- Closes the channel in the moving table of a linear axis through which a thin steel dust strip runs.
- Datum: the table's top face and the table's centre.
- Channel: 94 mm wide, with its floor 10.5 mm down, open at both ends of the 148 mm table.
- The strip is 74 mm wide and rises to 6 mm below the top face. It slides through at up to 4 m/s and must not be touched.
- Two pins, 4 mm thick and 84 mm long, lie across the channel in open slots, flush with its floor, 25 mm either side of the centre. They must not lift out.
- Four M3 threads in the floor, 45 mm along and 42.1 mm across from the centre.
- Customers bolt flat plates right across the table's top.
- 600 a year.

The strip leaves only the two edges of the channel to stand on, so the lid is a shallow bridge. Its section is the same from end to end, which suits an extrusion in 6063-T6, sawn to 148 mm and drilled.

The lid is 93 mm wide, half a millimetre clear of the channel at each side. Between its feet the opening is 76.4 mm, so the strip has 1.2 mm at each edge. The underside lies 4 mm below the table's face, 2 mm above the strip at its highest. The top is 1 mm below that face at the middle, so a customer's plate never bears on it. It is crowned at 460 mm radius and falls away toward the edges.

The feet are 8.3 mm wide and cover the ends of both pin slots, which keeps the pins down without extra parts. Four countersunk M3 screws go through the feet, with their heads below the surface.

CAD program (CadQuery, mm):

```python
"""Carriage lid. X runs along the table from its centre; the table's top face is at z = 84."""

import math

import cadquery as cq

CLEARANCE = {2.5: 2.9, 3: 3.4, 4: 4.5, 5: 5.5, 6: 6.6}
SINK_D = 6.72  # ISO 10642 M3
CARRIAGE_L = 148
DECK_Z = 73.5
LID_TOP, LID_CROWN, LID_UNDER, LID_W, LID_GAP = 83, 460, 80, 93, 76.4
LID_SCREW_X, LID_SCREW_Y, LID_SCREW_Z = 45, 42.1, 80.6

side = LID_W / 2
edge_z = LID_TOP - LID_CROWN + math.sqrt(LID_CROWN**2 - side**2)

gap = (
    cq.Workplane("XY", origin=(0, 0, DECK_Z))
    .box(CARRIAGE_L, LID_GAP, LID_UNDER - DECK_Z, centered=(True, True, False))
    .edges("|X and >Z")
    .fillet(1)
)

lid = (
    cq.Workplane("YZ")
    .moveTo(-side, DECK_Z)
    .lineTo(side, DECK_Z)
    .lineTo(side, edge_z)
    .threePointArc((0, LID_TOP), (-side, edge_z))
    .close()
    .extrude(CARRIAGE_L / 2, both=True)
    .cut(gap)
)

# The sinks start 1 above the screw heads, and widen to match
lid = (
    lid.copyWorkplane(cq.Workplane("XY", origin=(0, 0, LID_SCREW_Z + 1)))
    .rarray(2 * LID_SCREW_X, 2 * LID_SCREW_Y, 2, 2)
    .cskHole(CLEARANCE[3], SINK_D + 2, 90)
)

result = lid
```
